- Carries the wool-packed head of a flask heater and keeps a 300 mL spill off the mains parts below, which reach 70 mm high. Excess liquid must leave outside the base.
- Datum: bench and central axis; angles anticlockwise from the front, seen from above.
- Rests on the base's round wall: outside radius 100, top edge at 86.
- The shell's skirt surrounds it: inside radius 101.2, down to 78. M3 screws join skirt and base at 81.5, at 60°, 180° and 300°, and must stop this part turning.
- Wool pad: radius 62.5, underside at 72. Wool wraps: radius 62.5 to 82.5, underside at 87.
- Three heater leads pass down at 90°, radius 89, in a grommet for an 8 mm hole, 0.5 mm groove.
- Two M4 earth studs at radius 89.
- Load 30 N: push 20, full flask 7, heater and wool 3.
- About 113 °C, estimated. Yearly need: 6,000.

Two jobs meet here: a floor for the wool and a roof over the mains. I draw both in one piece of 0.6 mm DC01, zinc plated against spills. Steel also gives the earth studs something to weld to.

The well is 15 mm deep and holds about 0.2 L (π × 6.6² × 1.5 cm). It has no hole. The other 0.1 L crosses the deck and runs down the rim, which is turned down 7 mm outside the base wall. The only hole in the deck is the 8 mm one for the leads, out beyond the wool.

The rim has 1.2 mm between base and skirt, so 0.6 mm sheet leaves 0.3 mm each side for coats and scatter.  Three notches, open at the rim's edge, let the screws key it.

The deck's bending stress, taken as radial strips, is 6 × 30 / (2π × 68.5) × 31.5 / 0.6² = 37 N/mm², low for this steel.

The model, in build123d:

```python
"""Support dish."""

from math import sqrt
from build123d import *

HEIGHT = 167
BASE_R = 100
BASE_TOP = 86  # its trimmed edge, under the skirt
DISH_T, DISH_ROUND, DISH_FLARE = 0.6, 3, 6
SEAM_GAP = 0.3  # each side of that rim, for the coats and the scatter of the draws
CUFF_R, CUFF_Z, CUFF_ROUND = BASE_R + SEAM_GAP, 79, 2 * DISH_T
DECK_Z = BASE_TOP + CUFF_ROUND - sqrt(CUFF_ROUND**2 - (CUFF_ROUND - SEAM_GAP) ** 2)  # its corner sits on the base's edge
NOTCH_D, NOTCH_Z = 6, 80.5  # the seam screws key the rim and clamp it
SEAM_ANGLES = (-60, 60, 180)
BULB_R, NEST_DEPTH = 52.5, 65
BULB_Z = HEIGHT - NEST_DEPTH + BULB_R
CLOTH = 1
STITCH_DEEP = 2
CORD_D = 3
CORD_R = BULB_R + STITCH_DEEP + CLOTH + CORD_D / 2
CUP_R = CORD_R + CORD_D / 2
CUP_T = 4
BLANKET = 10
PAD_R = CUP_R + CUP_T
PAD_Z = BULB_Z - PAD_R - 2 * BLANKET
DISH_Z = PAD_Z - DISH_T
LEAD_ANGLE, GROMMET_R = 90, 89  # the dish's only hole, above the well and over nothing live; the grommet pinches the sheet, and the leads are sealed in with silicone
GROMMET_HOLE = 8


def on_wall(angle, z, r=BASE_R):
    """A place on the round wall: its z points outward and its y up."""
    return Rot(0, 0, angle) * Pos(0, -r, z) * Rot(90, 0, 0)


DISH_LINE = [(0, DISH_Z), (PAD_R + 2, DISH_Z, DISH_ROUND), (PAD_R + DISH_FLARE, DECK_Z, DISH_ROUND),
             (CUFF_R, DECK_Z, CUFF_ROUND), (CUFF_R, CUFF_Z)]
GROMMET_PLACE = Rot(0, 0, LEAD_ANGLE) * Pos(0, -GROMMET_R, DECK_Z)
DISH_HOLES = [(GROMMET_PLACE, GROMMET_HOLE), *[(on_wall(a, NOTCH_Z, CUFF_R), NOTCH_D) for a in SEAM_ANGLES]]


def pressing(corners, thickness):
    """A round shell of sheet, from the corners of its section."""
    with BuildPart() as part:
        with BuildSketch(Plane.XZ):
            with BuildLine():
                FilletPolyline([c[:2] for c in corners], radius=[c[2] for c in corners[1:-1]])
                offset(amount=thickness, side=Side.LEFT)
            make_face()
        revolve(axis=Axis.Z)
    return part.part


with BuildPart() as dish:
    add(pressing(DISH_LINE, DISH_T))
    for place, d in DISH_HOLES:
        with Locations(place):
            Cylinder(d / 2, 4, mode=Mode.SUBTRACT)

result = dish.part
```
